This ring carries the magnets of an outer-rotor drone motor and closes their magnetic circuit. Heights are from the arm tube's axis, mm.

- Magnets: 42, about 5.2 wide each, bonded inside between z 13 and 33. Their outer faces lie on a diameter of 85.34, and they work at roughly 0.8 T.
- The bell above has a spigot 85.36 in diameter from z 34 to 37, with a shoulder at z 37, to bond onto. Twelve air slots, each 12 wide, cut through the spigot over its whole height, and its lower edge has a chamfer 0.4 high.
- The fixed base below ends at z 9.
- Up to 6 N·m at 4,000 rpm.
- Every gram turns and flies, so keep it light.
- Open to spray. 12,000 a year.

The circuit needs iron, so the ring is mild steel, and its wall is set by flux rather than strength. Half of each magnet's flux runs round the ring: 0.8 × 2.6/1.3 = 1.6 T in a 1.3 mm wall, near the limit for this steel. A 2 mm wall would add about 40 g to a ring that weighs 75.

It is turned, bored and parted off steel tube. The bore is 85.4 mm, which leaves a thin film for the adhesive on both magnets and spigot. The top edge is chamfered inside to start on the spigot.

The ring runs from z 10 to 37. That covers the magnets with 3 mm to spare below, and clears the base by 1 mm. The spigot is 3 mm high, but its chamfer and the ring's leave 2.3 mm to bond, and the air slots leave 124 mm of its 268 mm girth: 6 N·m makes 141 N at its radius, over 285 mm², or 0.5 MPa, which is little for a structural adhesive. Bare steel would rust in the spray, so the outside is painted. Spray reaches the bore too: after bonding, the steel left bare below, above and between the magnets is sealed with epoxy varnish, kept off the magnets' inner faces.

The model, in build123d:

```python
"""Flux ring."""

from functools import cache
from build123d import *

MOTOR_D = 88
RING_BOTTOM, RING_TOP, RING_BORE = 10, 37, 85.4


def polygon(outline, r=0):
    with BuildSketch() as sketch:
        Polygon(*outline, align=None)
        if r:
            fillet(sketch.vertices(), r)
    return sketch.face()


def turned(profile, on=Plane.XY, mode=Mode.ADD):
    """Revolves a profile of (diameter, height) about the plane's normal."""
    section = Plane(on.origin, x_dir=on.x_dir, z_dir=-on.y_dir) * polygon([(d / 2, h) for d, h in profile])
    revolve(section, Axis(on.origin, on.z_dir), mode=mode)


@cache
def make_flux_ring():
    with BuildPart() as ring:
        turned([(RING_BORE, RING_BOTTOM), (MOTOR_D, RING_BOTTOM), (MOTOR_D, RING_TOP), (RING_BORE + 0.6, RING_TOP), (RING_BORE, RING_TOP - 0.3)])
    return ring.part


result = make_flux_ring()
```
